Ten a year: a tendon guide for the middle bone of the index finger, in a glove that moves a paralysed hand. The finger's soft covering is 21 mm across, and the guide is sewn to it.

Take the middle joint's axis as zero. The end joint lies at 22 mm. The neighbouring guides end 1 mm before zero on the back and 14.2 mm before it at the palm, and start again at 23 mm on the back and 29.5 mm at the palm. Two 2.5 mm tubes, 15 mm long and centred at 11 mm, lie on the back, 3 mm to each side and 11.75 mm from the finger's axis. A 2 mm tube for the closing tendon lies at the palm, 12.1 mm from the axis. Its rolled rims, 3.2 mm across and 0.6 mm thick, grip the guide at both mouths; the guide before the middle joint has such a tube too.

The joints bend by 90 and 50 degrees. The tendon pulls 53 N and turns by up to 70 degrees across this piece.

Folding decides the outline. When the middle joint bends by 90 degrees, the palm side loses 2 x 10.5 x tan 45° = 21 mm; at the end joint, 50 degrees take 9.8 mm. I start the palm side at 7 mm and end it at 17.5 mm, which leaves 21.2 and 12 mm of soft covering to fold. The palm channels stand out further, to 14.1 mm from the axis: in the last 3 degrees of the middle joint and the last 2 of the end joint they and the tubes' rims touch, and press up to 0.5 mm into the leather, which gives. The back only opens, so there the sleeve runs from 1 to 21 mm and covers both tubes. The ends slant between the two lengths.

It is 1 mm leather, cut flat and wrapped round a ribbed mandrel, so the three channels need no separate parts. The tendon pulls the palm channel outward with 2 x 53 x sin 35° = 61 N. Two sides, 10.5 mm long and 1 mm thick, carry it at 3 MPa, and the strip is unbroken there. Its ends lap by 32 degrees on the thumb's side, close to the back, where the sleeve is longest.

CAD program (FreeCAD, mm):

```python
"""Short sleeve."""

import math
import FreeCAD as App
import Part
from FreeCAD import Vector

BLACK_T = 1
LINER_D = 2.5
RIVET_D = 2
RIVET_RIM = (3.2, 0.6)
SLEEVE_GAP = 1
SLEEVE_LAP = 32
SLEEVE_SHOULDER, SLEEVE_BELLY = 0.6, -0.65  # heights, in finger radii, between which a sleeve's ends slant
PIP_RELIEF, DIP_RELIEF = (3.7, 7), (4.5, 7.5)  # cut-backs at the palm side, before and after the joint; the 3.7 comes on top of the finger's radius
LAP_GAP = 0.2


def advance(pose, step, thick, share=1.0):
    """The pose (y, z, heading) after that share of one bend."""
    y, z, heading = pose
    turn = step[0] * share
    chord = 2 * (step[1] + thick / 2) * math.sin(math.radians(abs(turn)) / 2)
    direction = math.radians(heading + turn / 2)
    return y + chord * math.cos(direction), z + chord * math.sin(direction), heading + turn


def beside(pose, left, x):
    y, z, heading = pose
    return Vector(x, y - left * math.sin(math.radians(heading)), z + left * math.cos(math.radians(heading)))


def strip_section(run, thick, pose, x=0):
    """The section of a rolled strip, across x."""
    right, left = -thick / 2, thick / 2
    start = Part.LineSegment(beside(pose, left, x), beside(pose, right, x)).toShape()
    right_edges, left_edges = [], []
    for step in run:
        middle, end = advance(pose, step, thick, 0.5), advance(pose, step, thick)
        for face, edges in ((right, right_edges), (left, left_edges)):
            edges.append(Part.Arc(beside(pose, face, x), beside(middle, face, x), beside(end, face, x)).toShape())
        pose = end
    finish = Part.LineSegment(beside(pose, right, x), beside(pose, left, x)).toShape()
    return Part.Face(Part.Wire([start] + right_edges + [finish] + left_edges[::-1]))


def channel_angles(r, lift=0, d=LINER_D, up=LINER_D / 2):
    """A channel over a tube whose axis is so far up: half its turn, and half its width seen from the finger's axis. lift: its foot lies so far off the finger."""
    liner, foot, apart = r + up, r + lift + 2 * BLACK_T, d / 2 + 2 * BLACK_T
    width = math.degrees(math.acos((liner**2 + foot**2 - apart**2) / (2 * liner * foot)))
    return 180 - math.degrees(math.acos((liner**2 + apart**2 - foot**2) / (2 * liner * apart))), width


def sleeve_strip(r):
    """Once round the finger, unbroken under the flexor and over two channels on its back; it laps on itself at the thumb's side, where it is longest."""
    lift = BLACK_T + LAP_GAP / 2
    turn, width = channel_angles(r)
    last_turn, last_width = channel_angles(r, lift)
    palm_turn, palm_width = channel_angles(r, 0, RIVET_D, RIVET_RIM[0] / 2)
    foot, palm_foot, first = (width - turn, BLACK_T), (palm_width - palm_turn, BLACK_T), 2 * width + 2
    run = [
        (180 - palm_width - first, r),
        palm_foot,
        (2 * palm_turn, RIVET_D / 2),
        palm_foot,
        (180 - palm_width - 2 * width, r),
        foot,
        (2 * turn, LINER_D / 2),
        (2 * (width - turn), BLACK_T),
        (turn + last_turn, LINER_D / 2),
        (last_width - last_turn, BLACK_T),
        (first + SLEEVE_LAP - width - last_width, r + lift),
    ]
    angle = math.radians(90 + first)
    middle_r = r + BLACK_T / 2
    return run, (middle_r * math.cos(angle), middle_r * math.sin(angle), 180 + first)


def sleeve(r, back, palm):
    """back, palm: where it begins and ends on those sides; it is shorter at the palm, so that the joints can fold."""
    run, pose = sleeve_strip(r)
    x0, x1 = back[0] - 1, back[1] + 1
    band = strip_section(run, BLACK_T, pose, x0).extrude(Vector(x1 - x0, 0, 0))
    outline = [
        (back[0], 2 * r),
        (back[0], SLEEVE_SHOULDER * r),
        (palm[0], SLEEVE_BELLY * r),
        (palm[0], -2 * r),
        (palm[1], -2 * r),
        (palm[1], SLEEVE_BELLY * r),
        (back[1], SLEEVE_SHOULDER * r),
        (back[1], 2 * r),
    ]
    points = [Vector(x, -2 * r, z) for x, z in outline]
    side = Part.Face(Part.makePolygon(points + points[:1]))
    return band.common(side.extrude(Vector(0, 4 * r, 0)))


r = 10.5
second = 22

back = (SLEEVE_GAP, second - SLEEVE_GAP)
palm = (PIP_RELIEF[1], second - DIP_RELIEF[0])

result = sleeve(r, back, palm)
Part.show(result)
```
